A toothed belt, HTD 3M, 15 mm wide and 1.3 mm thick from tooth root to back, drives each of two machine axes. Its two cut ends meet at the carriage. I need the piece that presses them against a flat anchor, 400 a year.

Measure x along the belt from the joint and z from the rail seats.
- The belt lies from z 2.25 to 17.25, back to the anchor, teeth toward your part.
- The anchor is 36 mm long and flat from z 2 to 31, with M3 threads at x ±5, z 21.5.
- A carriage roof lies at z 31.
- At the hard stops a pulley axis comes to x 27 or -27, 9.2 mm from the tooth roots on your side. Its rims have 11.5 mm radius and lie at z 0.5 to 1.5 and 18 to 19.

Peak pull is 120 N. A slipping belt loses the axis position.

Friction alone is a poor hold for a belt that sets position, so the clamp meshes with it. Its face has twelve grooves at 3 mm pitch, 1.9 mm wide and 1.2 mm deep: six teeth for each end, or 20 N a tooth at peak.

The screws can only pass above the belt. Tightened there, a flat plate would tip over the belt's upper edge. A heel 1.3 mm high, as thick as the belt, runs along the top and keeps the plate parallel. By the levers, 8.25 mm to the heel and 11.75 mm to the belt's middle, some 40 % of the screw force reaches the belt.

The plate is 36 mm long and 4 mm thick. Above z 17.5 its ends are cut back by 3 mm, since the upper pulley rims would otherwise strike them at the hard stops. It is milled from 6061-T6 in two set-ups.

CAD program (CadQuery, mm):

```python
"""Belt clamp."""

import cadquery as cq


def grid(xs, ys):
    return [(x, y) for x in xs for y in ys]


CLEARANCE = {3: 3.4, 4: 4.5, 5: 5.5, 6: 6.6}
BELT_PITCH = 3
BELT_W = 15
BELT_T = 1.3
PULLEY_Z = 0.5
PULLEY_H = 18.5
TUNNEL_TOP = 31
ANCHOR_L = 36
ANCHOR_Z = 2
CLAMP_SCREWS = grid((-5, 5), [21.5])
CLAMP_T = 4

top = TUNNEL_TOP - 0.5
clamp = cq.Workplane("XY", origin=(0, -CLAMP_T, ANCHOR_Z)).box(
    ANCHOR_L, CLAMP_T, top - ANCHOR_Z, centered=(True, False, False)
)
heel = cq.Workplane("XY", origin=(0, 0, top - 1.5)).box(
    ANCHOR_L, BELT_T, 1.5, centered=(True, False, False)
)
clamp = clamp.union(heel)

# clear of the pulleys' rims at the hard stops
notch_z = PULLEY_Z + PULLEY_H - 1.5
notch = (
    cq.Workplane("XY", origin=(0, 0, notch_z))
    .box(2 * BELT_PITCH, 2 * CLAMP_T, 2 * top - notch_z, centered=(True, True, False))
    .edges("|Y")
    .fillet(1.6)
)
for x in (-ANCHOR_L / 2, ANCHOR_L / 2):
    clamp = clamp.cut(notch.translate((x, 0, 0)))

# grooves for six HTD 3M teeth of each end of the belt
grooves = (
    cq.Workplane("XZ", origin=(0, 0, ANCHOR_Z))
    .rarray(BELT_PITCH, 1, ANCHOR_L // BELT_PITCH, 1)
    .slot2D(2 * BELT_W + 3, 1.9, 90)
    .extrude(1.2)
)
clamp = clamp.cut(grooves)

screws = (
    cq.Workplane("XZ", origin=(0, -CLAMP_T, 0))
    .pushPoints(CLAMP_SCREWS)
    .circle(CLEARANCE[3] / 2)
    .extrude(-CLAMP_T)
)
clamp = clamp.cut(screws)

result = clamp
```
